- A wheel that drives a hollow shaft in a robot's elbow gearbox; 3,000 a year.
- Datum: the rear edge of the mating teeth; lengths run forward.
- Pinion: 31 teeth, module 2.5, 20°, from 0 to 18 mm, axis 145 mm away.
- Hollow shaft: 30.01 mm across, begins at 23 mm. It has a low key 8 mm wide from 25 to 43 mm, and a circlip whose face is at 44.5 mm.
- A 17 mm inner shaft passes through at another speed. Its 17 x 35 x 10 bearing, at 10 to 20 mm, must be able to slide in the wheel. Its 17 x 40 x 7 seal lies at 0 to 7 mm.
- A seal with a 48 mm lip, at 36 to 44 mm, rubs on the wheel's hub.
- A coupling ends 2 mm behind the datum.
- Torque 33 N m steady, 82 N m peak, both ways, at 1,100 rpm, in fluid grease.

Module 2.5 and 145 mm between the axes ask for 85 teeth, 217.5 mm over the tips. The rest of the wheel is a stack of seats that must run true to each other, so all are turned on one blank of 16MnCr5. After hobbing and case-hardening the seats and the seal's track are ground.

From the rear the bore steps down: 40 mm for the seal; 35.02 mm for the bearing, loose enough to slide as the inner shaft warms; then 29.96 mm, which grips the hollow shaft by 0.05 mm. The hub ends at 44.5 mm, against the circlip.

Outside, the hub is 48 mm and carries the other seal's lip. With only a 0.5 mm chamfer, its front end would meet that lip at 47 mm across and could fold it under as the wheel goes in. So the hub's last 3.5 mm are a smooth taper from 48 down to 44.5 mm, at 27° to the axis, within the usual 30°; the lip faces the grease round the teeth, and still runs on the full 48 mm behind the taper. The keyway reaches 17 mm from the axis, just inside the bearing seat's 17.5 mm, so it can be cut right through without harming that seat. Retaining compound fills it against leaks.

CAD program (build123d, mm):

```python
"""Bend wheel."""

import math
from collections import namedtuple
from build123d import *

def facing(way, x=0, y=0, z=0, turn=0):
    """The plane through a point that looks along "+x", "-y" and so on, turned about its normal."""
    normal = Vector(*(int(way[0] + "1") * (axis == way[1]) for axis in "xyz"))
    across = Vector(0, 1, 0) if way[1] == "x" else Vector(1, 0, 0)
    return Plane((x, y, z), across.rotate(Axis((0, 0, 0), normal), turn), normal)


def polar(radius, angle):
    return radius * math.cos(math.radians(angle)), radius * math.sin(math.radians(angle))


Seat = namedtuple("Seat", "on d height open fit boss sealed", defaults=(0, False, 0, False))
Flat = namedtuple("Flat", "on length width height r", defaults=(10,))  # oblong cut above the plane
Slot = namedtuple("Slot", "on length width height")  # close slot with round ends, above the plane
Land = namedtuple("Land", "on circles height")  # cut above the plane, within a belt laid round circles
Groove = namedtuple("Groove", "on d width bore")  # groove or recess in a bore, above the plane
Holes = namedtuple("Holes", "on points d depth thread thread_depth sink reamed pointed", defaults=(0, 0, None, False, False))
Round = namedtuple("Round", "outside inside", defaults=((),))  # steps (diameter, end) along z from 0
Shaft = namedtuple("Shaft", "start steps bore keys clips", defaults=((),))  # steps (diameter, end), key seats (diameter, middle), circlip grooves (diameter, start)
Key = namedtuple("Key", "width height length shaft_depth hub_depth")
Gear = namedtuple("Gear", "module teeth width")
Bearing = namedtuple("Bearing", "bore d width")
KEYS = {17: Key(5, 5, 14, 3, 2.3), 20: Key(6, 6, 14, 3.5, 2.8), 24: Key(8, 7, 24, 4, 3.3), 35: Key(10, 8, 54, 5, 3.3),  # DIN 6885-1, by shaft
        30: Key(8, 5, 18, 3.1, 2), 50: Key(8, 5, 18, 3.1, 2)}  # DIN 6885-3, low keys for the tubes
LEAD_IN = 0.5
LEADS = {False: (LEAD_IN, 45), True: (2.5, 30)}  # length and angle of a seat's lead-in: plain, and for an O-ring
BEARING_FIT = 0.01
HUB_FIT = 0.04
FLOAT = 0.02  # play of the outer ring at a shaft's free end, which slides as the shaft warms


def tip_d(gear):
    return gear.module * (gear.teeth + 2)


DRIVE_WHEELS = {"roll": Gear(2.5, 90, 18), "bend": Gear(2.5, 85, 18)}
ROLL_X = 1070
ROLL_WHEEL_X = 301
ROLL_WHEEL_SEAL = Bearing(48, 62, 8)
BEND_WHEEL_SEAL = Bearing(17, 40, 7)
SEAL_ROOM = 10
BEND_WHEEL_BLANK = Round(((tip_d(DRIVE_WHEELS["bend"]), 18), (ROLL_WHEEL_SEAL.bore, 44.5)), (BEND_WHEEL_SEAL[1:], (35 + FLOAT, 22), (30 - HUB_FIT, 44.5)))
BEND_SHAFT = Shaft(288, ((30 + BEARING_FIT, 324), (35, 1057), (30 + BEARING_FIT, 1099)), 21, ((30, 299), (30, 1086)), ((30, ROLL_WHEEL_X + SEAL_ROOM - 1.6), (30, ROLL_X)))


def outline(points, on=Plane.XY):
    """A closed outline through (u, v) or (u, v, corner radius)."""
    with BuildSketch(on) as sketch:
        Polygon(*[point[:2] for point in points], align=None)
        for u, v, radius in (point for point in points if len(point) == 3):
            fillet(sketch.vertices().sort_by_distance((u, v, 0))[0], radius)
    return sketch.sketch


def belt(circles):
    """Start, middle and end of each arc of a belt laid anticlockwise round circles (u, v, radius); a negative radius is a hollow."""
    normals = []
    for (u0, v0, r0), (u1, v1, r1) in zip(circles, circles[1:] + circles[:1]):
        normals.append(math.degrees(math.atan2(v1 - v0, u1 - u0) - math.acos((r0 - r1) / math.hypot(u1 - u0, v1 - v0))))
    arcs = []
    for (u, v, r), start, end in zip(circles, normals[-1:] + normals[:-1], normals):
        sweep = (end - start) % 360 if r > 0 else -((start - end) % 360)
        arcs.append([Vector(u, v) + Vector(polar(r, start + share * sweep)) for share in (0, 0.5, 1)])
    return arcs


def wrap(circles, on=Plane.XY):
    arcs = belt(circles)
    with BuildSketch(on) as sketch:
        with BuildLine():
            for arc, following in zip(arcs, arcs[1:] + arcs[:1]):
                ThreePointArc(*arc)
                Line(arc[2], following[0])
        make_face()
    return sketch.sketch


def spin(points, on=Plane.XY, mode=Mode.ADD):
    """Revolves an outline of (radius, height) about the plane's normal."""
    revolve(outline(points, Plane(on.origin, on.x_dir, -on.y_dir)), Axis(on.origin, on.z_dir), mode=mode)


def disc(on, d, height, mode=Mode.ADD):
    with Locations(on.offset(height / 2).location):
        Cylinder(d / 2, abs(height), mode=mode)


def block(on, length, width, height, mode=Mode.ADD):
    with Locations(on.offset(height / 2).location):
        Box(length, width, abs(height), mode=mode)


def places(holes, lift=0):
    """Where the screws of a set of holes stand."""
    return [holes.on.location * Pos(u, v, lift) for u, v in holes.points]


def removed(cut):
    """The metal that a seat, flat, slot, land, groove or set of holes takes away."""
    with BuildPart() as tool:
        if isinstance(cut, Seat):
            length, angle = LEADS[cut.sealed]
            outer, inner, top, lead = cut.d / 2, cut.boss / 2, cut.height, length * cut.fit
            wall = [(outer, top - lead), (outer + lead * math.tan(math.radians(angle)), top)] if lead and not inner else [(outer, top)]
            spigot = [(inner - lead, top), (inner, top - lead)] if lead and inner else [(inner, top)]
            spin([(inner, 0), (outer, 0), *wall, *spigot])
        elif isinstance(cut, Flat):
            with BuildSketch():
                if min(cut.length, cut.width) > 2 * cut.r:
                    RectangleRounded(cut.length, cut.width, cut.r)
                else:
                    SlotOverall(max(cut.length, cut.width), 2 * cut.r, rotation=90 * (cut.width > cut.length))
            extrude(amount=cut.height)
        elif isinstance(cut, Slot):
            with BuildSketch():
                SlotOverall(cut.length, cut.width)
            extrude(amount=cut.height)
        elif isinstance(cut, Land):
            extrude(wrap(cut.circles), cut.height)
        elif isinstance(cut, Groove):
            disc(Plane.XY, cut.d, cut.width)
        else:
            disc(Plane.XY, cut.d, -cut.depth)
            if cut.thread:
                disc(Plane.XY, cut.thread, -cut.thread_depth)
            if cut.pointed:
                spin([(0, -cut.depth - 0.3 * cut.d), (cut.d / 2, -cut.depth), (0, -cut.depth)])
            if cut.sink:
                disc(Plane.XY, *cut.sink)
    return [place * tool.part for place in (places(cut) if isinstance(cut, Holes) else [cut.on.location])]


def machine(*cuts):
    """Cuts the faces and seats, then the holes, into the part that is being built."""
    for cut in cuts:
        if not isinstance(cut, Holes):
            add(removed(cut), mode=Mode.SUBTRACT)
    if holes := [hole for cut in cuts if isinstance(cut, Holes) for hole in removed(cut)]:
        add(holes, mode=Mode.SUBTRACT)


def profile(shape):
    """The half section of a turned piece, anticlockwise, with a lead-in on each outer corner."""
    def stairs(steps):
        return [(d / 2, z) for (d, end), start in zip(steps, [0] + [end for _, end in steps]) for z in (start, end)]

    corners = stairs(shape.outside) + stairs(shape.inside or [(0, shape.outside[-1][1])])[::-1]
    points = []
    for before, here, after in zip(corners[-1:] + corners[:-1], corners, corners[1:] + corners[:1]):
        come, go = Vector(here) - Vector(before), Vector(after) - Vector(here)
        if here[0] and come.cross(go).Z > 0 and min(come.length, go.length) > 2 * LEAD_IN:
            points += [tuple(Vector(here) + way.normalized() * LEAD_IN)[:2] for way in (-come, go)]
        else:
            points.append(here)
    return points


def keyway(shaft, start, end):
    """A hub's keyway, toward +x."""
    reach = shaft / 2 + KEYS[shaft].hub_depth
    block(facing("+z", reach / 2, 0, start), reach, KEYS[shaft].width, end - start, Mode.SUBTRACT)


BACKLASH = 0.15


def flank(module, pitch, thinned):
    """Root, middle and tip of an involute tooth of 20 degrees: their radii, and half the tooth's angle at each."""
    def involute(r):
        angle = math.acos(min(pitch * math.cos(math.radians(20)) / r, 1))
        return math.tan(angle) - angle

    radii = (pitch - 1.25 * module, pitch - 0.2 * module, pitch + module)
    return radii, [math.degrees((math.pi * module / 2 - thinned) / (2 * pitch) + involute(pitch) - involute(r)) for r in radii]


def tooth_outline(gear):
    """The first tooth is on +x."""
    radii, halves = flank(gear.module, gear.module * gear.teeth / 2, BACKLASH)
    root, _, tip = radii
    step = 360 / gear.teeth
    with BuildSketch() as sketch:
        with BuildLine():
            rise, fall = ([polar(r, side * half) for r, half in zip(radii, halves)] for side in (-1, 1))
            tooth = [ThreePointArc(*rise), ThreePointArc(rise[2], (tip, 0), fall[2]), ThreePointArc(*fall), Line(fall[0], polar(root, step - halves[0]))]
            add([edge.rotate(Axis.Z, k * step) for k in range(1, gear.teeth) for edge in tooth])
        make_face()
    return sketch.sketch


def gear_wheel(gear, blank, keyed=0, *cuts):
    """A turned blank with teeth on its largest step; keyed: the shaft whose keyway it has."""
    with BuildPart() as part:
        spin(profile(blank._replace(outside=[(d + 2 * (d == tip_d(gear)), end) for d, end in blank.outside])))
        extrude(tooth_outline(gear), blank.outside[-1][1], mode=Mode.INTERSECT)
        if keyed:
            keyway(keyed, 0, blank.outside[-1][1])
        machine(*cuts)
    return part.part


LIP_TAPER_D, LIP_TAPER_L = 44.5, 3.5  # smooth taper that opens the lip of the roll wheel's seal: diameter at the hub's front end, and length


def make_bend_wheel():
    hub, end = BEND_WHEEL_BLANK.outside[-1]
    slope = (hub - LIP_TAPER_D) / 2 / LIP_TAPER_L
    with BuildPart() as part:
        add(gear_wheel(DRIVE_WHEELS['bend'], BEND_WHEEL_BLANK, BEND_SHAFT.keys[0][0]))
        # The cut runs on by 1 past both ends of the taper
        spin([(hub / 2 + slope, end - LIP_TAPER_L - 1), (hub / 2 + slope, end + 1), (LIP_TAPER_D / 2 - slope, end + 1)], mode=Mode.SUBTRACT)
    return part.part


result = make_bend_wheel()
```
